The front half of a tilting camera head holds the lens and turns the head. Its datum is where the tilt axis x crosses the line of sight z; the rear half meets it at z 0, with two pegs, 1.6 mm thick and 2.6 long, at x 6.9, y 6.2 and x −6.9, y −6.2, and two 1.7 mm screws from behind. Seats of 5.2 mm bore carry it just outside a bay 19.6 mm wide, whose back wall is 11 mm from the axis and carries a soft foam pad, 0.8 mm thick, that rubs on the head. A gear sits on the left beyond x 11.6, and the four-core lead leaves along the axis on the right. The camera module has an 8 × 8 × 3 mm base with its front at z 5 and a 7 mm lens that reaches z 11.3. A window, 11.7 mm across and 1.2 thick, covers it inside a trim ring of 14 mm, which has a moulding stub on its back. The gear brings up to 15 mN·m through 180°. Build 100,000 a year.

Splitting the head through its tilt axis lets this half carry both trunnions whole, so the joint between the halves does not disturb the bearing surfaces. It is injection moulded in ABS with 1 mm walls.

The barrel's radius is 10.6 mm, which clears the back wall by at least 0.4 mm and squeezes the foam pad there by no more than 0.4 mm, and its 18.6 mm width leaves at least 0.5 mm at each side of the bay. The trunnions are 5 mm, with 0.1 mm of play all round. The left one goes on as a 4.8 mm shaft with two flats 3.6 mm apart, which drive the gear without a screw; its end is chamfered for pressing on. The right one has an open groove, so the lead is laid in and not threaded through.

A snout holds the module's seat at z 5 and a 14.05 mm recess for window and ring at z 11.5. A pocket 0.6 mm deep in that recess takes the ring's stub, so the ring lies flat.

CAD program (CadQuery, mm):

```python
"""Camera front."""

import math
import cadquery as cq

WALL, DRAFT = 1.0, 1.0
PEG_D = 1.6
TRUNNION_D = 5
BOSS_D = 3.8
PILOT_D = 1.35
GEAR_X = 11.6
HUB_END = 14.8
BARREL_R, BARREL_HALF, SNOUT_D, SNOUT_L, WINDOW_D = 10.6, 9.3, 16, 12.8, 11.7


def lean(height, draft=DRAFT):
    return abs(height) * math.tan(math.radians(draft))


def slab(x0, x1, y0, y1, z0, z1, r=0):
    """A block that has its size at z0 and narrows toward z1."""
    d = lean(z1 - z0)
    base = cq.Sketch().rect(x1 - x0, y1 - y0)
    end = cq.Sketch().rect(x1 - x0 - 2 * d, y1 - y0 - 2 * d)
    if r:
        base = base.vertices().fillet(r).reset()
        end = end.vertices().fillet(r - d).reset()
    return (
        cq.Workplane("XY", origin=((x0 + x1) / 2, (y0 + y1) / 2, z0))
        .placeSketch(base, end.moved(cq.Location(cq.Vector(0, 0, z1 - z0))))
        .loft(ruled=True)
    )


def post(x, y, z0, z1, d, draft=DRAFT):
    """A boss or core pin that has its diameter at z0 and narrows toward z1."""
    if not draft:
        return cq.Workplane("XY", origin=(x, y, z0)).circle(d / 2).extrude(z1 - z0)
    way = cq.Vector(0, 0, math.copysign(1, z1 - z0))
    cone = cq.Solid.makeCone(d / 2, d / 2 - lean(z1 - z0, draft), abs(z1 - z0), cq.Vector(x, y, z0), way)
    return cq.Workplane(obj=cone)


def rod(x0, x1, d):
    return cq.Workplane("YZ", origin=(x0, 0, 0)).circle(d / 2).extrude(x1 - x0)


def barrel(t):
    """Half of the camera's barrel: x is the tilt axis, z the line of sight."""
    r, x = BARREL_R - t, BARREL_HALF - 0.9 - 0.55 * t
    half = BARREL_HALF - 1.1 * t
    return (
        cq.Workplane("XY")
        .polyline([(-x - 2, 0), (-x - 2, r - 2), (-x, r), (x, r), (x + 2, r - 2), (x + 2, 0)])
        .close()
        .revolve(360, (0, 0, 0), (1, 0, 0))
        .intersect(slab(-half, half, -13, 13, 0, 12))
    )


CAMERA_PEGS = [(6.9, 6.2), (-6.9, -6.2)]
CAMERA_SCREWS = [(-5.8, 6.4), (5.8, -6.4)]
KEY_FLATS = 3.6
Z_WINDOW = SNOUT_L - 1.3
CHIN_TAB = (6, 0.7)
BEZEL_SEAT_D, GATE_POCKET = WINDOW_D + 2.35, (1.5, 2.4, 0.6)  # a pocket under the bezel takes its gate's stub


def keyed(x0, x1):
    """The trunnion's end, with two flats and its far end chamfered."""
    flats = cq.Workplane("YZ", origin=(x0, 0, 0)).rect(8, KEY_FLATS).extrude(x1 - x0)
    return rod(x0, x1, TRUNNION_D - 0.2).intersect(flats).faces(">X").edges().chamfer(0.3)


def lead_way():
    """The groove in the right trunnion for the camera's lead."""
    r = 1.1
    return (
        cq.Workplane("YZ", origin=(-GEAR_X, 0, 0))
        .moveTo(-r - 0.9, -3)
        .lineTo(-r, 0)
        .threePointArc((0, r), (r, 0))
        .lineTo(r + 0.9, -3)
        .close()
        .extrude(GEAR_X - 7)
    )


front = (
    barrel(0)
    .union(post(0, 0, 5, SNOUT_L, SNOUT_D + 0.3))
    .union(slab(-CHIN_TAB[0] / 2, CHIN_TAB[0] / 2, -SNOUT_D / 2 - CHIN_TAB[1] - 0.1, 1 - SNOUT_D / 2, 5, SNOUT_L - 0.3, 0.6))
    .cut(barrel(WALL))
    .cut(post(0, 0, 4, Z_WINDOW - WALL, SNOUT_D - 1.8))
    .union(post(0, 0, Z_WINDOW - 0.5, 5, 9.3))  # seat of the camera module
    .cut(post(0, 0, 5, SNOUT_L, 7.2, 0.6))
    .cut(post(0, 0, Z_WINDOW, SNOUT_L, BEZEL_SEAT_D, 0))
)

(reach, width, depth), rim = GATE_POCKET, BEZEL_SEAT_D / 2
gate_wall = slab(
    rim - reach - WALL, rim + 0.5, -width / 2 - WALL, width / 2 + WALL, Z_WINDOW - 0.5, Z_WINDOW - depth - WALL
).intersect(post(0, 0, 5, Z_WINDOW, SNOUT_D - 0.8, 0))
gate_pocket = (
    cq.Workplane("XY", origin=(rim - reach / 2, 0, Z_WINDOW))
    .rect(reach, width)
    .extrude(-depth)
    .edges("|Z")
    .fillet(0.3)
    .intersect(post(0, 0, 5, SNOUT_L, BEZEL_SEAT_D, 0))
)
front = front.union(gate_wall).cut(gate_pocket)

front = (
    front.union(rod(BARREL_HALF - 1.1 * WALL, GEAR_X, TRUNNION_D))
    .union(keyed(GEAR_X, HUB_END - 0.2))
    .union(rod(1.1 * WALL - BARREL_HALF, -GEAR_X, TRUNNION_D))
    .cut(lead_way())  # way for the lead
)

for x, y in CAMERA_PEGS:
    front = front.union(post(x, y, 0, 10, 3.5, -DRAFT).intersect(barrel(WALL / 2)))
    front = front.cut(post(x, y, 0, 3, PEG_D + 0.2, 0))

for x, y in CAMERA_SCREWS:
    room = barrel(WALL / 2).union(post(0, 0, 1, SNOUT_L, SNOUT_D - 0.8, 0))
    front = front.union(post(x, y, 0, Z_WINDOW - 0.5, BOSS_D, -DRAFT).intersect(room))
    front = front.cut(post(x, y, 0, 4.6, PILOT_D + 0.05, 0.5))

result = front
```
